Each wheel of a small classroom robot has its own gearmotor, and this gear passes the motor's torque to the wheel's sleeve. We need 20,000 a year.

- Shaft: 3 mm steel with a flat 1 mm from its centre. The flat runs over the last 3.6 mm, and the gear goes on by hand press.
- Mating gear: acetal, 19 teeth, module 0.5, 20° involute, 3.6 mm wide and level with the shaft's flat. It is thinned for half of 0.15 mm backlash.
- Centre distance: 9.0 mm, opening to 9.2 at worst.
- Torque: 0.073 N m at the motor's stall, in both directions. Children also turn the wheels by hand.
- Room: a cylinder 10.1 mm across and 4.2 mm long round the shaft.
- It runs dry and should be quiet.

With module 0.5 and 19 teeth opposite, a 9.0 mm centre distance leaves 17 teeth for this gear. Its tip circle is 9.5 mm, inside the 10.1 mm room.

At stall the tooth force is 0.073 N m / 4.25 mm = 17.2 N. With the centres at 9.2 mm, one pair of teeth carries it alone almost at the tip, where 16.2 N bends the tooth over a lever of 0.89 mm. With sharp corners the root would be 0.713 mm thick and 3.6 mm wide, and would see 6 x 16.2 x 0.89 / (3.6 x 0.713²) = 47 MPa. Nylon PA6 runs dry on acetal, but once it has taken up moisture from the air it yields at about 45 MPa. The gear is moulded, with teeth and bore in the same mould half to keep them concentric.

Teeth with sharp roots would be too weak at stall, and sharp corners are where cracks start when children turn the wheels. The roots therefore have a radius of 0.2 mm. It ends below the part of the flank that the mating teeth touch, and their tips clear it at 9.0 mm. The weakest section is now 0.76 mm thick with a lever of 0.80 mm, and sees 6 x 16.2 x 0.80 / (3.6 x 0.76²) = 37 MPa, which PA6 takes.

The teeth are thinned by 0.075 mm, the other half of the backlash. At 9.2 mm the contact ratio is still about 1.15, so one pair of teeth takes over before the last lets go.

The D-shaped bore is 0.06 mm under the shaft. The press keeps the gear in place, and the flat takes the torque.

The model, in CadQuery:

```python
"""Pinion. z runs along the motor's shaft, measured from the middle of the motor's case."""

import math
import cadquery as cq

PRESS = 0.06  # on the diameter, of a keyed gear or hub
GEAR_MODULE = 0.5
PINION_TEETH = 17
BACKLASH = 0.15
ROOT_R = 0.2  # in the corners between the teeth, against cracks
MOTOR_SHAFT_D = 3
MOTOR_FLAT = 1
GEAR_FROM, GEAR_TO = 13.4, 17


def polar(r, angle):
    return r * math.cos(math.radians(angle)), r * math.sin(math.radians(angle))


def gear(teeth):
    """Involute spur teeth of 20 degrees; a tooth lies on +x."""
    pitch = GEAR_MODULE * teeth / 2
    base, tip, root = pitch * math.cos(math.radians(20)), pitch + GEAR_MODULE, pitch - 1.25 * GEAR_MODULE
    roll = lambda r: math.degrees(math.tan(math.acos(base / r)) - math.acos(base / r))
    half = lambda r: 90 / teeth - math.degrees(BACKLASH / 4 / pitch) + roll(pitch) - roll(max(r, base))
    outline = cq.Workplane("XY", origin=(0, 0, GEAR_FROM)).moveTo(*polar(root, -half(root)))
    for k in range(teeth):
        a, after = k * 360 / teeth, (k + 1) * 360 / teeth
        outline = (
            outline.lineTo(*polar(base, a - half(base)))
            .threePointArc(polar(pitch + 0.1, a - half(pitch + 0.1)), polar(tip, a - half(tip)))
            .lineTo(*polar(tip, a + half(tip)))
            .threePointArc(polar(pitch + 0.1, a + half(pitch + 0.1)), polar(base, a + half(base)))
            .lineTo(*polar(root, a + half(root)))
        )
        if k < teeth - 1:
            outline = outline.lineTo(*polar(root, after - half(root)))
    return (
        outline.close()
        .extrude(GEAR_TO - GEAR_FROM)
        .edges("|Z")
        .filter(lambda e: math.hypot(e.Center().x, e.Center().y) < root + 0.1)
        .fillet(ROOT_R)
    )


def d_shaft(less=0):
    r, flat = (MOTOR_SHAFT_D - less) / 2, MOTOR_FLAT - less / 2
    x = math.sqrt(r**2 - flat**2)
    return (
        cq.Workplane("XY", origin=(0, 0, GEAR_FROM))
        .moveTo(-x, flat)
        .threePointArc((0, -r), (x, flat))
        .close()
        .extrude(GEAR_TO - GEAR_FROM)
    )


result = gear(PINION_TEETH).cut(d_shaft(PRESS))
```
